- Core of a small load roller under the leg of a pallet truck. It joins two ball bearings to a polyurethane tyre.
- Tyre: 80 mm outside, 70 mm wide, 8 mm thick, moulded onto this part over its full width.
- Bearings: two 6204 (20 × 47 × 14 mm), their inner faces 20 mm either side of the roller's middle. Their outer rings turn with the roller.
- A still axle runs through, with a 25 mm collar between the bearings.
- Load: 3.7 kN on each roller, at up to 1.5 m/s.
- Runs on the floor, in dust and the odd puddle.
- Quantity: 1,200 a year.

The tyre fixes the outside at 64 mm and the width at 70, so the design lies in the bore. I turn two seats for the 47 mm bearings, a hundredth under size, because rings that turn under a steady load would creep in a loose seat. Their tolerance is N7, 46.967 to 46.992 mm; K7 could leave a ring 18 µm loose.

Each seat is 15 deep for a 14 mm bearing, which leaves the ring 1 mm below the end face. Between the seats the bore narrows to 41 mm. That gives both outer rings a 3 mm shoulder and clears the axle's collar by 8 mm all round.

Over the bearings the wall is 8.5 mm of S355. It backs the tyre evenly, and each bearing takes half of the 3.7 kN.

At 1,200 a year I start from thick tube, so there is little bore to drill, and finish the part in two chuckings. Zinc plating keeps off rust so near the floor. The bore is plugged in the bath, as 8 µm of zinc would make the seats 16 µm tighter.

The model, in build123d:

```python
"""Roller hub."""

import math
from build123d import *

ROLLER_D, ROLLER_W, TREAD = 80, 70, 8
TIGHT = 0.01  # the seats' undersize, within N7
SEAT_6204 = 47 - TIGHT


def sin(degrees):
    return math.sin(math.radians(degrees))


def tan(degrees):
    return math.tan(math.radians(degrees))


def both(*half):
    """The corners of one half of an outline, and their mirror images about its first axis."""
    return [*half, *((p[0], -p[1], *p[2:]) for p in reversed(half) if p[1])]


def outline(*corners):
    """A polygon; a corner's third number is its radius."""
    with BuildSketch(mode=Mode.PRIVATE) as s:
        with BuildLine():
            ends = []
            for before, corner, after in zip(corners[-1:] + corners[:-1], corners, corners[1:] + corners[:1]):
                p = Vector(corner[:2])
                if len(corner) > 2 and corner[2]:
                    a, b = (Vector(before[:2]) - p).normalized(), (Vector(after[:2]) - p).normalized()
                    r, half = corner[2], a.get_angle(b) / 2
                    ends.append((p + a * r / tan(half), p + b * r / tan(half)))
                    ThreePointArc(ends[-1][0], p + (a + b).normalized() * (r / sin(half) - r), ends[-1][1])
                else:
                    ends.append((p, p))
            for (_, a), (b, _) in zip(ends, ends[1:] + ends[:1]):
                if (a - b).length > 1e-5:
                    Line(a, b)
        make_face()
    return s.sketch


def turned(*rows, place=Location(), mode=Mode.ADD):
    """Revolves a profile of (diameter, z) about z; a third number is a chamfer."""
    points, corners = [Vector(row[0] / 2, row[1]) for row in rows], []
    for row, before, p, after in zip(rows, points[-1:] + points[:-1], points, points[1:] + points[:1]):
        corners += [p + (q - p).normalized() * row[2] for q in (before, after)] if len(row) > 2 else [p]
    revolve(place * (Plane.XZ * outline(*((p.X, p.Y) for p in corners))), Axis.Z.located(place), mode=mode)


d, w = ROLLER_D - 2 * TREAD, ROLLER_W / 2
with BuildPart() as p:
    turned(*both((41, -20), (SEAT_6204, -20), (SEAT_6204, -w, 0.5), (d, -w)))

result = p.part
```
